Datum: the line through both rail blocks' centres (X 0) and the gripper's centreline (Y 0); X outward, mm.
- Slides under two rails and carries a plate that squares a layer of goods.
- Rail blocks: at Y ±218, 48 wide, four M6 each on 50 (X) x 35 (Y).
- Steel hangers for the plate, welded below: X 58 to 88, Y ±145 to ±185.
- Steel lug for the air cylinder, below: X 60 to 68, Y ±45.
- At the inner end of travel a fixed wall stands at X 40, within Y ±88.
- At the outer end another carriage comes to X 97 within Y ±192, and to X 81 beyond that.
- Nothing may rise above the blocks' mounting faces.
- Load: 190 N m, tipping the hangers about Y.
- Quantity: 120 a year.

The neighbours at both ends of the travel draw most of this outline. It is a flat plate of S235, cut by laser from 10 mm and finished to 8 mm, which welds directly to the steel hangers and lug.

Toward the wall I cut a notch 190 mm wide with its floor at X 45, so the wall enters it with 5 mm to spare. Toward the other carriage the middle reaches X 92, enough to back the hangers, and the ears under the rail blocks stop at X 40. The two carriages can then nest with 5 mm between them along the travel.

The weakest section lies between the ears and the floor of the notch, where two strips of 94 mm carry the tipping moment. Each has 94 x 8² / 6 = 1,000 mm³, so 190 N m gives 95 MPa.

Welding pulls the plate, so its whole top is faced down to 8 mm and the eight 6.6 mm holes drilled afterwards. Were only the block seats faced, the middle would stand above them.

The model, in FreeCAD:

```python
"""Side carriage. X runs from the gripper's middle, so the brief's X 0 lies at X 505; the rail blocks bear on the top, at Z 8."""

import FreeCAD as App
import Part
from FreeCAD import Vector

CLEAR = {3: 3.4, 4: 4.5, 5: 5.5, 6: 6.6, 8: 9, 10: 11, 12: 13.5, 16: 17.5, 20: 22}
RAIL_Y = 218
BLOCK_HOLES = (50, 35)
CARRIAGE_THICK = 8
SIDE_CARRIAGE = (452, 597, 545, 189)
SIDE_CARRIAGE_NOTCH = (550, 95)  # takes the fixed wall at the inner end of travel: floor and half width
SIDE_BLOCK = 505


def square_of(x, y):
    return [(sx * x, sy * y) for sx in (1, -1) for sy in (1, -1)]


def rounded(corners):
    """The face inside an outline given by corners (x, y, r)."""
    points = [Vector(x, y, 0) for x, y, r in corners]
    arcs = []
    for k, (x, y, r) in enumerate(corners):
        corner = points[k]
        a = (points[k - 1] - corner).normalize()
        b = (points[(k + 1) % len(points)] - corner).normalize()
        to_centre = (a + b) * (r / a.cross(b).Length)
        start = corner + a * a.dot(to_centre)
        end = corner + b * b.dot(to_centre)
        middle = corner + to_centre - (a + b).normalize() * r
        arcs.append((start, middle, end))
    edges = []
    for before, arc in zip(arcs[-1:] + arcs[:-1], arcs):
        edges.append(Part.LineSegment(before[2], arc[0]).toShape())
        edges.append(Part.Arc(*arc).toShape())
    return Part.Face(Part.Wire(edges))


def plate(outline, thick, holes):
    """A flat piece with round holes (x, y, d)."""
    body = outline.extrude(Vector(0, 0, thick))
    return body.cut([Part.makeCylinder(d / 2, thick + 2, Vector(x, y, -1)) for x, y, d in holes])


def sized(points, d):
    return [(x, y, d) for x, y in points]


def block_screws(x):
    return [(x + a, way * RAIL_Y + b) for way in (1, -1) for a, b in square_of(BLOCK_HOLES[0] / 2, BLOCK_HOLES[1] / 2)]


CARRIAGE_WIDTH = 2 * RAIL_Y + 52


def carriage_outline(edge, middle, ear, step, notch):
    half = [(*notch, 6), (edge, notch[1], 6),
            (edge, CARRIAGE_WIDTH / 2, 6), (ear, CARRIAGE_WIDTH / 2, 6), (ear, step, 3), (middle, step, 3)]
    return rounded(half + [(x, -y, r) for x, y, r in half[::-1]])


def make_side_carriage():
    return plate(carriage_outline(*SIDE_CARRIAGE, SIDE_CARRIAGE_NOTCH), CARRIAGE_THICK, sized(block_screws(SIDE_BLOCK), CLEAR[6]))


result = make_side_carriage()
Part.show(result)
```
